Each of the two uprights of a restaurant robot's tower needs a foot that joins it to a 6 mm steel deck. The datum is the deck's top, under the middle of the upright's inner face; x points outward. The upright's web is 60 wide and 3 thick, and lies on x 0, with M6 holes at y ±16 and 6 mm dowel holes at y 0, both at z 19 and z 71. In the deck are M6 threads at x −50, y ±27, clearance holes for M6 at x −12, y ±8, and holes for 6 mm dowels at x −36, y ±27. Cables pass from the inside into the upright at z 45, through a 24 mm hole in its web. The foot carries up to 450 N downward and 58 Nm sideways. Columns' screw heads leave it x −61 to 0 and y ±40. 3,000 a year, indoors.

Both joints are flat faces at a right angle, so the foot is an angle of one section throughout. It is extruded in 6061-T6, sawn to 76 mm, then drilled, tapped and reamed.

The leg is 25 thick, because the upright's threads are 16 deep and the drill runs further, to about 21. It is 80 high, so the two rows of screws stand 52 apart. The base is 60 long and 14 thick.

When the upright is pushed outward, the foot tips on its outer edge and the two inner screws hold it at 50 mm: 58 / 0.05 = 1,160 N, or 580 N each. Where base and leg meet, that makes 29 Nm on 76 × 14² / 6 = 2,483 mm³, about 12 MPa.

The cables' hole is 20 mm, smaller than the one in the web, and chamfered by 1 mm. They bear on this edge and not on the sheet's.

The model, in OpenSCAD:

```openscad
// Upright foot. An extruded angle; stands on z = 0, and the upright lies against x = 0.

$fn = 96;

EPS = 0.01;
WALL = 3;
CLEAR = [[3, 3.4], [4, 4.5], [5, 5.5], [6, 6.6]];  // ISO 273 clearance holes
DOWEL = 6;
BAND_Z = 200;
BAY = 210;  // half the clear width inside the tower, from the robot's middle
DECK_PLATE_TOP = BAND_Z - WALL;
UPRIGHT_X = BAY + WALL;
UPRIGHT_Y = 66;
UPRIGHT_BOLTS = 32;
FOOT_W = 76;
FOOT_REACH = 60;
FOOT_BASE = 14;
FOOT_LEG = 25;
FOOT_TOP = 277;
FOOT_BOLT_Z = [216, 268];
FOOT_TAP = 16;
FOOT_WAY_Z = (FOOT_BOLT_Z[0] + FOOT_BOLT_Z[1]) / 2;  // the cables enter the channel through foot and web
FOOT_WAY_D = 20;
TOE_SCREWS = [for (end = [-1, 1]) [163, UPRIGHT_Y + end * 27]];  // from above
HEEL_SCREWS = [for (end = [-1, 1]) [201, UPRIGHT_Y + end * 8]];  // from below
FOOT_DOWELS = [for (end = [-1, 1]) [177, UPRIGHT_Y + end * 27]];

UP = [0, 0, 0];
LEFT = [0, -90, 0];

TAP_DRILL = [[3, 2.5], [4, 3.3], [5, 4.2], [6, 5]];

FOOT_SECTION = [
    [-FOOT_REACH, 0],
    [0, 0],
    [0, FOOT_TOP - DECK_PLATE_TOP],
    [-FOOT_LEG, FOOT_TOP - DECK_PLATE_TOP],
    [-FOOT_LEG, FOOT_BASE + 2],
    [-FOOT_LEG - 2, FOOT_BASE],
    [-FOOT_REACH, FOOT_BASE]
];
FOOT_CHAMFER = 1;

// A round hole right through a wall of this thickness.
module peg(diameter, length) {
    translate([0, 0, -EPS])
        cylinder(d = diameter, h = length + 2 * EPS);
}

// A round hole through a wall, chamfered at both mouths.
module chamfered_peg(diameter, length, chamfer) {
    r = diameter / 2;
    mouth = r + chamfer + EPS;
    rotate_extrude()
        polygon([
            [0, -EPS], [mouth, -EPS], [r, chamfer],
            [r, length - chamfer], [mouth, length + EPS], [0, length + EPS]
        ]);
}

// A blind thread at its major diameter, the tap drill's run beyond it, and the drill's point.
module tapped(size, depth) {
    drill = lookup(size, TAP_DRILL) / 2;
    deep = depth + 0.6 * size;
    rotate_extrude()
        polygon([
            [0, -EPS], [size / 2, -EPS], [size / 2, depth],
            [drill, depth], [drill, deep], [0, deep + drill * tan(31)]
        ]);
}

// Points on the deck plate, from the foot's own origin.
module on_foot(points) {
    for (p = points)
        translate([p[0] - UPRIGHT_X, p[1] - UPRIGHT_Y, 0])
            rotate(UP) children();
}

// Points on the upright's web, from the foot's own origin.
module on_leg(points) {
    for (p = points)
        translate([0, p[0] - UPRIGHT_Y, p[1] - DECK_PLATE_TOP])
            rotate(LEFT) children();
}

upright_bolts = [for (z = FOOT_BOLT_Z, end = [-1, 1]) [UPRIGHT_Y + end * UPRIGHT_BOLTS / 2, z]];
upright_dowels = [for (z = FOOT_BOLT_Z) [UPRIGHT_Y, z]];

module foot() {
    difference() {
        rotate([90, 0, 0])
            linear_extrude(height = FOOT_W, center = true)
                polygon(FOOT_SECTION);

        on_leg([[UPRIGHT_Y, FOOT_WAY_Z]]) chamfered_peg(FOOT_WAY_D, FOOT_LEG, FOOT_CHAMFER);
        on_leg(upright_dowels) peg(DOWEL, FOOT_LEG);
        on_leg(upright_bolts) tapped(6, FOOT_TAP);
        on_foot(HEEL_SCREWS) tapped(6, FOOT_TAP);
        on_foot(TOE_SCREWS) peg(lookup(6, CLEAR), FOOT_BASE);
        on_foot(FOOT_DOWELS) peg(DOWEL, FOOT_BASE);
    }
}

foot();
```
